A palletizing robot needs the link from its elbow to its wrist. The datum is the elbow axis and the arm's middle plane. The elbow reducer's fixed carrier has a 212 mm pilot, fifteen M10 bolts on 176 mm and a 10 mm dowel at 69 mm radius; it seats 36 mm toward the motor side, and its 256 mm flange turns round it. The motor has a 130 mm spigot and four M10 screws on 165 mm, and seats at 105 on that side. Its input gear runs in a 45 × 62 × 7 mm shaft seal. A 10 mm gauge pin, 153 mm from the elbow axis and 80° below the arm's line, enters the lower arm when the arms are square and sets the elbow's zero. A 30 mm wrist shaft crosses 1,130 mm out, between cheeks 90 mm apart; the arm folds into their fork as it dips, to 113° below level at most. A 44 mm stop sleeve on the lower arm, 168 mm from the elbow axis, must be met at 30° and 145° between the arms. It stands 60° to the rear of the lower arm's line produced, and 54 to 74 mm from the middle plane on the side away from the motor. Conduits of up to 34.5 mm are clipped alongside. The elbow peaks at 5 kN m, and every kilogram loads the shoulder drive. 300 a year.

Low mass comes first, so the arm is a hollow sand casting in A356 with walls of nominally 10 mm. The bending moment fades toward the wrist, and the section follows it: 273 mm deep at the elbow, 79 near the wrist.

The two side windows 728 mm out lie near the neutral axis. There 5 × 402 / 1,130 = 1.8 kN m on about 120,000 mm³ gives 15 MPa. Four such windows carry the long core.

The hub holds reducer and motor on one axis; the motor's seat is centred on a bore cut with the reducer's seat. The carrier bolts go 26 mm deep, 2.6 diameters, because cast aluminium threads are weak. At the wrist, an 84 mm tongue leaves 3 mm to each cheek. Facing it only within 54 mm of the shaft wouldn't do: beyond that the cast flanks widen to over 44 mm from the middle plane, and at full dip they would stand under 1 mm from the fork, less than sand casting holds, and might rub. Both flanks are therefore faced to 42 mm from the middle plane out to 85 mm from the shaft, which still leaves 6 mm of wall. Two lugs on the hub meet the stop, and small pads take the conduit clips.

CAD program (build123d, mm):

```python
"""Upper arm."""

import functools
import math
from collections import namedtuple
from build123d import *

UPPER_LEN = 1130
DRAFT, STOCK, LEAD_IN = 1.5, 3, 0.8  # castings: degrees, machining stock; chamfer of bores and spigots
Thread = namedtuple("Thread", "pitch clear sink head key")  # clearance hole, counterbore, head diameter, hexagon key
M = {3: Thread(0.5, 3.4, 6.5, 5.5, 2.5), 4: Thread(0.7, 4.5, 8, 7, 3), 5: Thread(0.8, 5.5, 9.5, 8.5, 4), 6: Thread(1, 6.6, 11, 10, 5),
     8: Thread(1.25, 9, 14.5, 13, 6), 10: Thread(1.5, 11, 17.5, 16, 8), 12: Thread(1.75, 13.5, 20, 18, 10), 16: Thread(2, 17.5, 26, 24, 14)}
DOWEL_IN = 10
GAUGE_D = 10
J3_GAUGE_OUT, J3_GAUGE_TURN = 153, 280  # through the hub's pad into the lower arm's, with the arms square
CORNERS = [(1, 1), (-1, 1), (-1, -1), (1, -1)]
Plug = namedtuple("Plug", "thread pitch nut barrel up out")  # power and encoder plugs have different threads, so that none fits another's socket
SHOULDER_PLUG = Plug(40, 1.5, 46, 34, 30, 66)
ARM_PLUG = Plug(23, 1, 28, 22, 24, 44)
Motor = namedtuple("Motor", "flange plate spigot circle screw shaft reach key length cap draw plug")
BIG_MOTOR = Motor(150, 16, 130, 165, 10, 28, 58, 8, 263, 80, 8, SHOULDER_PLUG)
MID_MOTOR = BIG_MOTOR._replace(length=222, plug=ARM_PLUG)
SPIGOT_H = 4
Pinion = namedtuple("Pinion", "module teeth shank start neck_at neck face end seal seal_at way bore")
BIG_PINION = Pinion(2, 17, 45, 7, 86, 28, 103, 121, 62, 14, 54, 58)
SEAL_W = 7
Reducer = namedtuple("Reducer", "pinion teeth cranks pins gear_at carrier body flange length back face circle screw screws bolt_circle bolt bolt_turns bolt_len bolt_in dowel dowel_out")
J3_RV = Reducer(BIG_PINION, 40, 3, 54, 34, 204, 224, 256, 118, 86, 110, 240, 8, 16, 176, 10, (-24, -12, 0, 12, 24), 130, 26, 10, 69)  # bolts go 2.6 d into the aluminium casting, whose threads then bear 1.3 times the full preload even as cast
PILOT_STEP, PILOT_H = 8, 4  # the carrier's pilot: wider than the carrier, and deep in its seat
J3_MOTOR_Z = -105
J3_SEAT = J3_MOTOR_Z + BIG_PINION.face - J3_RV.gear_at
MOTOR_PAD = 156
PLUG_D, PLUG_LEN, PLUG_DIMPLE = 8, 8, (20, 6)  # grease plugs, M8 x 1 taper; the well where a port enters a seat
J3_PORT = (-67, -67)
BEARING_D = 30
TONGUE = 42
TONGUE_FACE_R = 85  # the flanks are faced so far round the wrist shaft, which covers all that enters the fork at full dip
UPPER_ROWS = [(0, 141, -132, 70, 14), (140, 138, -101, 70, 18), (280, 125, -77, 68, 23), (420, 107, -62, 65, 25), (560, 91, -54, 62, 24),
              (700, 78, -49, 58, 20), (840, 67, -46, 54, 15), (980, 55, -43, 49, 12), (1120, 40, -39, 41, 10)]
UPPER_WALL, HUB_R, HUB_HALF, HUB_BORE_R, HUB_POCKET = 10, 143, 70, 131, (112, -72)
UPPER_WINDOWS, UPPER_WINDOW = [(728, 20, -1), (728, 20, 1), (256, 60, 1), (960, 6, 1)], (54, 48)
UPPER_PADS = [(942, -2, 84, 30, -58, 180), (246, 70, 62, 34, -74, 225), (84, 104, 40, 26, -74, 30)]  # for the conduit's clips: middle, size, face, turn
J3_MOTOR_TURN, J3_LUGS = 315, [(221, 1), (84, -1)]  # the lugs meet the stop at 30 and 145 degrees between the arms


def polar(diameter, turns):
    return [(diameter / 2 * math.cos(math.radians(a)), diameter / 2 * math.sin(math.radians(a))) for a in turns]


def ring(diameter, count, start=0):
    return polar(diameter, [start + 360 * k / count for k in range(count)])


HUB_GAUGE = polar(2 * J3_GAUGE_OUT, [J3_GAUGE_TURN])
CUT = Mode.SUBTRACT


def disc(d, z0, z1, mode=Mode.ADD):
    """A round boss or bore about Z, at each of the present locations."""
    with Locations((0, 0, (z0 + z1) / 2)):
        Cylinder(d / 2, abs(z1 - z0), mode=mode)


def block(x0, x1, y0, y1, z0, z1, mode=Mode.ADD):
    with Locations(((x0 + x1) / 2, (y0 + y1) / 2, (z0 + z1) / 2)):
        Box(abs(x1 - x0), abs(y1 - y0), abs(z1 - z0), mode=mode)


def turned(*profile):
    """A body of revolution about Z through (diameter, z) points."""
    return Solid.revolve(Face(Wire.make_polygon([(d / 2, 0, z) for d, z in profile])), 360, Axis.Z)


def seat(d, mouth, floor):
    """Cuts a bore with a lead-in at its mouth."""
    way = math.copysign(LEAD_IN, floor - mouth)
    add(turned((0, mouth), (d + 2 * LEAD_IN, mouth), (d, mouth + way), (d, floor), (0, floor)), mode=CUT)


def drill_depth(size, depth):
    return depth + 2 * M[size].pitch


def tapped(size, spots, mouth, depth):
    """Cuts blind threads from the face at mouth; the depth has the sign of their way."""
    way, core = math.copysign(1, depth), size - M[size].pitch
    floor = mouth + way * drill_depth(size, abs(depth))
    with Locations(*spots):
        add(turned((0, mouth), (size, mouth), (size, mouth + depth), (core, mouth + depth), (core, floor), (0, floor + way * 0.18 * core)), mode=CUT)


def holes(d, spots, z0, z1):
    with Locations(*spots):
        disc(d, z0, z1, CUT)


def reamed(d, spots, mouth, depth):
    """Cuts blind holes for pins; the drill goes a little deeper than the reamer."""
    way, drill = math.copysign(1, depth), d - 0.2
    with Locations(*spots):
        add(turned((0, mouth), (d, mouth), (d, mouth + depth), (drill, mouth + depth), (drill, mouth + depth + way), (0, mouth + depth + way * (1 + 0.18 * drill))), mode=CUT)


def belt(*circles):
    """The face inside a band round circles (x, y, r), taken anticlockwise; a negative radius is a hollow."""
    runs = []
    for (x0, y0, r0), (x1, y1, r1) in zip(circles, circles[1:] + circles[:1]):
        a = math.atan2(y1 - y0, x1 - x0) - math.acos((r0 - r1) / math.hypot(x1 - x0, y1 - y0))
        runs.append((Vector(x0 + r0 * math.cos(a), y0 + r0 * math.sin(a)), Vector(x1 + r1 * math.cos(a), y1 + r1 * math.sin(a))))
    edges = []
    for (a, b), (c, _) in zip(runs, runs[1:] + runs[:1]):
        edges += [Edge.make_line(a, b), Edge.make_tangent_arc(b, (b - a).normalized(), c)]
    return Face(Wire(edges))


def oblong(x, y, length, width, r):
    return [(x + sx * (length / 2 - r), y + sy * (width / 2 - r), r) for sx, sy in CORNERS]


def drafted(face, root, end, edge=0, draft=DRAFT):
    """A boss or pocket that narrows from its root to its end, where its edge is rounded."""
    start = Pos(0, 0, root) * face if end > root else Pos(0, 0, root) * -face
    body = Solid.extrude_taper(start, (0, 0, end - root), draft)
    return body.fillet(edge, body.edges().group_by(Axis.Z)[-1 if end > root else 0]) if edge else body


def circle(r, x=0, y=0):
    return Pos(x, y) * Face(Wire.make_circle(r))


def parted(face, low, parting, high, edge=0):
    """A cast body, widest at its parting."""
    return drafted(face, parting, low, edge).fuse(drafted(face, parting, high, edge))


def blend(casting, radius):
    """Rounds the root of the boss that was added last."""
    roots = casting.edges(Select.NEW)
    fillet([edge for edge in casting.part.edges() if edge in roots and edge.is_interior], radius)


def facets(x, corners):
    """A section across X through (y, z, r) corners, each rounded by its r."""
    points, edges = [Vector(x, y, z) for y, z, _ in corners], []
    ends = []
    for k, (_, _, r) in enumerate(corners):
        into, out = (points[k] - points[k - 1]).normalized(), (points[(k + 1) % len(points)] - points[k]).normalized()
        back = r * math.tan(math.radians(into.get_angle(out)) / 2)
        ends.append((points[k] - into * back, into, points[k] + out * back, r))
    for (a, way, b, r), following in zip(ends, ends[1:] + ends[:1]):
        edges += ([Edge.make_tangent_arc(a, way, b)] if r else []) + [Edge.make_line(b, following[0])]
    return Wire(edges)


def motor_screws(motor, turn=0):
    return ring(motor.circle, 4, 45 + turn)


def carrier_bolts(rv):
    return polar(rv.bolt_circle, [(k + 0.5) * 360 / rv.cranks + t for k in range(rv.cranks) for t in rv.bolt_turns])


def carrier_dowel(rv):
    return polar(2 * rv.dowel_out, [180 / rv.cranks])


CLIP_THREAD = 14


def motor_seat(motor, pinion, end, turn=0):
    """Cuts a motor's seat: face, spigot bore, seal bore, the bore beyond it to its end, four threads. The face is z = 0, the casting lies on +Z."""
    disc(1.45 * motor.flange + 10, -STOCK - 1, 0, CUT)
    seat(motor.spigot, 0, SPIGOT_H + 1)
    seat(pinion.seal, SPIGOT_H + 1, pinion.seal_at + SEAL_W)
    disc(pinion.bore, 0, end, CUT)
    tapped(motor.screw, motor_screws(motor, turn), 0, 2 * motor.screw + 3)


def carrier_seat(rv):
    """Cuts the seat of a reducer's carrier at z = 0; the casting lies on -Z."""
    disc(rv.body + 4, PILOT_H, PILOT_H + STOCK + 1, CUT)
    seat(rv.carrier + PILOT_STEP, PILOT_H, 0)
    tapped(rv.bolt, carrier_bolts(rv), 0, -rv.bolt_in - 1.5 * M[rv.bolt].pitch)
    reamed(rv.dowel, carrier_dowel(rv), 0, -DOWEL_IN)


def grease_ports(spots, face, end):
    holes(PLUG_D, spots, face, face + math.copysign(PLUG_LEN + 2, end - face))
    holes(PLUG_D - 1, spots, face, end)


def dimple(spot, face, floor, d=PLUG_DIMPLE[0], draft=10):
    """Cuts a cast well."""
    add(drafted(circle(d / 2, *spot), face, floor, draft=draft), mode=CUT)


def upper_section(row, wall=0):
    x, top, low, half, bevel = row
    top, low, half, bevel = top - wall, low + wall, half - wall, bevel - wall / 3
    fall, r = half * math.tan(math.radians(DRAFT + 0.5)), 6
    near = [(top - bevel * 0.6 - fall, -half, r), (top - fall, bevel * 0.5 - half, r)]
    under = [(low + fall, half - bevel * 0.5, r), (low + bevel + fall, half, r)]
    other = lambda corners: [(y, -z, radius) for y, z, radius in reversed(corners)]
    return facets(x, [*near, (top, 0, 0), *other(near), *under[::-1], (low, 0, 0), *other(under)[::-1]])


@functools.cache
def upper_skin():
    with BuildPart() as skin:
        add(Solid.make_loft([upper_section(row) for row in UPPER_ROWS]))
        add(drafted(circle(HUB_R), 0, HUB_HALF + 1, 4))
        blend(skin, 12)
        add(turned((0, 0), (2 * HUB_R, 0), (2 * HUB_R - 3, -HUB_HALF + 22), (2 * HUB_R - 22, -HUB_HALF + 3), (2 * HUB_R - 60, -HUB_HALF - 3), (0, -HUB_HALF - 3)))
        add(parted(circle(TONGUE + 1, UPPER_LEN), -TONGUE - STOCK, 0, TONGUE + STOCK))
        add(Rot(0, 0, J3_MOTOR_TURN) * drafted(belt(*oblong(0, 0, MOTOR_PAD + 4, MOTOR_PAD + 4, 16)), -HUB_HALF + 10, J3_MOTOR_Z - STOCK, draft=3))
        blend(skin, 6)
        for x, y, long, wide, face, _ in UPPER_PADS:
            add(drafted(belt(*oblong(x, y, long, wide, 6)), face + 30, face, 2, 3))
        for turn, way in J3_LUGS:
            lug = [(HUB_R - 4, -6 * way, 5), (HUB_R + 32, -6 * way, 5), (HUB_R + 32, 8 * way, 5), (HUB_R - 4, 30 * way, 5)]
            add(Rot(0, 0, turn) * drafted(belt(*lug[::way]), 0, HUB_HALF - 2))
        add(Rot(0, 0, J3_GAUGE_TURN) * drafted(belt(*oblong(HUB_R + 6, 0, 32, 44, 5)), 0, HUB_HALF - 2))  # pad for the zero gauge
        add(drafted(circle(HUB_BORE_R + 2), HUB_HALF + 2, J3_SEAT + PILOT_H + STOCK, draft=1), mode=CUT)
        add(drafted(circle(J3_RV.carrier / 2 - 2), J3_SEAT + 10, J3_SEAT + STOCK), mode=CUT)
        add(drafted(circle(HUB_POCKET[0] / 2), J3_SEAT + 10, HUB_POCKET[1], 8, 3), mode=CUT)
        dimple(J3_PORT, J3_SEAT + PILOT_H + STOCK + 1, J3_SEAT - PLUG_DIMPLE[1], draft=DRAFT)
        disc(BIG_PINION.way, J3_MOTOR_Z - STOCK, 0, CUT)
    return skin.part


def upper_ports(out=0):
    return [drafted(belt(*oblong(x, y, *UPPER_WINDOW, 9)), way * 20, way * (HUB_HALF + 2 + out)) for x, y, way in UPPER_WINDOWS]


@functools.cache
def upper_room():
    with BuildPart() as room:
        add(Solid.make_loft([upper_section(row, UPPER_WALL) for row in UPPER_ROWS]))
        disc(2 * HUB_R + 2, -100, 100, CUT)
        block(UPPER_LEN - 50, UPPER_LEN + 50, -100, 100, -100, 100, CUT)
        add(upper_ports())
    return room.part


with BuildPart() as arm:
    add(upper_skin())
    add(upper_room(), mode=CUT)
    with Locations((0, 0, J3_MOTOR_Z)):
        motor_seat(MID_MOTOR, BIG_PINION, HUB_POCKET[1] - J3_MOTOR_Z, J3_MOTOR_TURN)
    with Locations((0, 0, J3_SEAT)):
        carrier_seat(J3_RV)
    with Locations((UPPER_LEN, 0)):
        disc(2 * TONGUE_FACE_R, TONGUE, TONGUE + 10, CUT)
        disc(2 * TONGUE_FACE_R, -TONGUE - 10, -TONGUE, CUT)
        seat(BEARING_D, -TONGUE, TONGUE)
    grease_ports([J3_PORT], -HUB_HALF - 3, J3_SEAT)
    holes(GAUGE_D, HUB_GAUGE, 0, HUB_HALF)
    for x, y, _, _, face, _ in UPPER_PADS:
        tapped(6, [(x, y)], face, CLIP_THREAD)
        if x > HUB_R:
            holes(6 - M[6].pitch, [(x, y)], face, 0)

result = arm.part
```
